Frame for a three-pole, 600 A switch. The switch is built on it outside the box, then goes in from the front as one unit.

- Datum: the switch shaft's axis at the middle pole; depths run backward.
- The box's back is at depth 238. M6 screws come through it at ±182 across, heights -170, -65, 40 and 145.
- Insulating bases of three poles, 100 apart, sit at depth 94, on 21 M6 screws from the front. A clear shield takes four more.
- Copper straps, 6 x 50, pass backward at each pole, centred 105 up. They need 25 mm to earthed metal.
- The mechanism's side plate lies at 201 to the right, on M6 screws at depth 120, heights 60, -55 and -170.
- An interlock slide, 3 x 20, runs through the front 184.7 to the right, at shaft height. Its spring bears on the front 22 higher, round a 3 x 5 peg that passes through too.
- A lever, 4 x 24, swings through the front 153.4 to the right, 5 degrees either side of level. It goes in from behind, 9 mm left of its place. Its post, at depth 140 and shaft height, is held by an M8 screw through the side plate and the right web.
- Hand load, carried by that side plate: 250 N up or down, 250 in front of the shaft.
- 600 a year, indoors.

Poles and mechanism must keep their places to each other before they enter the box, so one bent sheet carries both.

- **Form:** a channel 402 mm wide, 372 high and 144 deep, with 32 mm feet on the box's back. It is 3 mm galvanised sheet, laser cut with four bends, and needs no coating afterwards.
- **Strap window:** one opening of 268 x 102 mm for all three phases. Steel between the phases would be magnetised by each strap's current and heat up. The edges stay 25 mm or more from the copper.
- **Side:** the right web takes the mechanism plate. The hand load acts 250 + 120 = 370 mm in front of its screws, the outer two of which are 230 mm apart: 250 x 370 / 230 = 402 N on each, besides their share of the 250 N.
- **Nuts:** 36 holes of 8.7 mm take clinch nuts, since the rear of the sheet is out of reach once poles and box are in place.
- **Slide slot:** 3.6 x 20.4 mm, which guides the slide.

CAD program (FreeCAD, mm):

```python
"""Pan."""

import FreeCAD as App
import Part
from FreeCAD import Vector

GAP = 0.2
SHEET = 2
BACK = 390
AXIS_Y = 150
POLE_PITCH = 100
PAN_Y = 94
FUSE_X = -37.5
LINE_FEET, LOAD_FEET = [(14, -71), (-56, 168), (14, 168)], [(x, z) for x in (-41, 41) for z in (-148, -178)]
BASE_SCREWS = [(i * POLE_PITCH + x, z) for i in (-1, 0, 1) for x, z in LINE_FEET + [(FUSE_X + a, b) for a, b in LOAD_FEET]]
SHIELD_SCREWS = [(x, z) for x in (-184, 147) for z in (100, 165)]
PAN_T, PAN_X, PAN_Z = 3, 201, (-190, 182)
PAN_SCREWS = [(x, z) for x in (-182, 182) for z in (-170, -65, 40, 145)]
FRAME_T, DRIVER_T, SLIDE_T, CRANK_T, ARM_T, STRUT_T, LEVER_T = 4, 6, 3, 4, 5, 3, 4
COLLAR_T = 8.4
DRIVER_X = PAN_X - COLLAR_T - DRIVER_T - GAP
SLIDE_X = DRIVER_X - SLIDE_T - GAP
CRANK_X = (SLIDE_X - CRANK_T - GAP, SLIDE_X - 2 * (CRANK_T + GAP) - 2 * (STRUT_T + GAP))
ARM_X = CRANK_X[1] - ARM_T - GAP
INNER_X = ARM_X - 3 - FRAME_T - 2 * GAP
LEVER_X = INNER_X - LEVER_T - 2 * GAP
SLIDE_PEG_Z = 22
FRAME_SCREWS = [(120, 60), (120, -55), (120, -170)]
LEVER_PIVOT_Y = 140
PEG_W = 5
CLINCH_HOLE = 8.7

X_AXIS, Y_AXIS, Z_AXIS = Vector(1, 0, 0), Vector(0, 1, 0), Vector(0, 0, 1)


def block(low, high, axis=Z_AXIS, radius=0):
    """Box between two corners, with the edges along the axis rounded."""
    size = high - low
    box = Part.makeBox(size.x, size.y, size.z, low)
    if radius:
        edges = [e for e in box.Edges if e.tangentAt(e.FirstParameter).cross(axis).Length < 1e-6]
        box = box.makeFillet(radius, edges)
    return box


def rect(x0, z0, x1, z1, radius=0):
    """Cutter for an opening in the front of the pan."""
    return block(Vector(x0, front - PAN_T, z0), Vector(x1, front + PAN_T, z1), Y_AXIS, radius)


def pierce(points, axis, d, reach=7):
    """Cutters for round holes, reaching both ways from the points."""
    return [Part.makeCylinder(d / 2, 2 * reach, p - axis * reach, axis) for p in points]


x, front, foot = PAN_X - PAN_T / 2, PAN_Y + PAN_T / 2, BACK - SHEET - AXIS_Y - PAN_T / 2
slide = SLIDE_X + SLIDE_T / 2

# bent sheet; the inside radius is one thickness
outer = block(Vector(-PAN_X, PAN_Y, PAN_Z[0]), Vector(PAN_X, foot + PAN_T / 2, PAN_Z[1]), Z_AXIS, 2 * PAN_T)
inner = block(
    Vector(PAN_T - PAN_X, PAN_Y + PAN_T, PAN_Z[0] - 1),
    Vector(PAN_X - PAN_T, foot - PAN_T / 2, PAN_Z[1] + 1),
    Z_AXIS,
    PAN_T,
)
mouth = block(Vector(32 - PAN_X, foot - 10, PAN_Z[0] - 1), Vector(PAN_X - 32, foot + 10, PAN_Z[1] + 1))
pan = outer.cut(inner).cut(mouth)

cutters = [
    rect(-137, 55, 131, 157, 6),
    rect(LEVER_X - 13, -31, LEVER_X + LEVER_T + 2, 22, 2),
]
for z, height in [(0, 20.4), (SLIDE_PEG_Z, PEG_W + 0.6)]:
    width = SLIDE_T + 0.6
    cutters.append(rect(slide - width / 2, z - height / 2, slide + width / 2, z + height / 2))
cutters += pierce([Vector(a, front, b) for a, b in BASE_SCREWS + SHIELD_SCREWS], Y_AXIS, CLINCH_HOLE)
cutters += pierce([Vector(a, foot, b) for a, b in PAN_SCREWS], Y_AXIS, CLINCH_HOLE)
cutters += pierce([Vector(x, a, b) for a, b in FRAME_SCREWS], X_AXIS, CLINCH_HOLE)
cutters += pierce([Vector(x, LEVER_PIVOT_Y, 0)], X_AXIS, 9)

result = pan.cut(cutters).removeSplitter()
Part.show(result)
```
